Six of these sheets make the stator of a three-phase motor for a palm-sized drone, so at four motors a craft the yearly need is 1.2 million. The stack goes over a 4.7 mm tube up against a 5.1 mm shoulder, and together with the winding below it must fit in 3 mm; around it turn twelve magnets, 2 mm wide, whose inner faces run at 4.3 mm radius. Each tooth takes 13 turns of 0.17 mm wire, the rotor reaches 35,000 rpm under load, and the slots must line up from sheet to sheet without a fixture.

At 1.2 million a year a progressive die is the obvious tool. Six magnet pole pairs at 35,000 rpm take the flux through 3,500 cycles a second, so the sheet is electrical steel. I take 0.35 mm. Thinner sheet would lose less to eddy currents, but six of these make a useful 2.1 mm stack.

The rim is 8.3 mm, which leaves a 0.15 mm air gap. The 4.76 mm bore slips over the tube and still catches the shoulder. Nine teeth divide evenly among three phases. They are 0.9 mm wide on a yoke about 0.47 mm thick. Each slot holds 26 wires, 0.59 mm² of copper in about 1.3 mm², or 45 per cent. Its 0.6 mm mouth lets the wire in.

Three half-sheared pegs, 0.35 mm across and 0.15 mm high, lock into the next sheet and line up the slots. They stand at tooth roots, where the steel is widest. An epoxy coat insulates the slots from the wire.

The part in CadQuery (millimetres):

```python
"""Lamination."""

import math
import cadquery as cq

TEETH = 9
STATOR_D = 8.3
STATOR_BORE = 4.76
SHEET_T = 0.35
YOKE_R, TOOTH_W, SHOE_R, SLOT_MOUTH = 2.9, 0.9, 3.8, 0.6
LOCKS, LOCK_R, LOCK_D, LOCK_H = 3, 2.85, 0.35, 0.15  # half-sheared pegs lock each sheet into the next, so that the slots line up


def polar(r, angle):
    return (r * math.cos(math.radians(angle)), r * math.sin(math.radians(angle)))


def slot_outline(reach):
    """One winding slot, about +x, with its mouth open out to reach."""
    half = 180 / TEETH
    flank = lambda r: half - math.degrees(math.asin(TOOTH_W / 2 / r))
    mouth = math.degrees(math.asin(SLOT_MOUTH / 2 / SHOE_R))
    upper = [polar(YOKE_R, flank(YOKE_R)), polar(SHOE_R, flank(SHOE_R)), polar(SHOE_R, mouth), (reach, SLOT_MOUTH / 2)]
    return [(x, -y) for x, y in upper] + list(reversed(upper))


def lock_rods(z0, z1):
    return (
        cq.Workplane("XY", origin=(0, 0, z0))
        .polarArray(LOCK_R, 0, 360, LOCKS)
        .circle(LOCK_D / 2)
        .extrude(z1 - z0)
    )


def make_lamination():
    sheet = cq.Workplane("XY").circle(STATOR_D / 2).circle(STATOR_BORE / 2).extrude(SHEET_T)
    slot = cq.Workplane("XY").polyline(slot_outline(STATOR_D)).close().extrude(SHEET_T)
    for i in range(TEETH):
        sheet = sheet.cut(slot.rotate((0, 0, 0), (0, 0, 1), (i + 0.5) * 360 / TEETH))
    return sheet.union(lock_rods(-LOCK_H, 0)).cut(lock_rods(SHEET_T - LOCK_H, SHEET_T))


result = make_lamination()
```
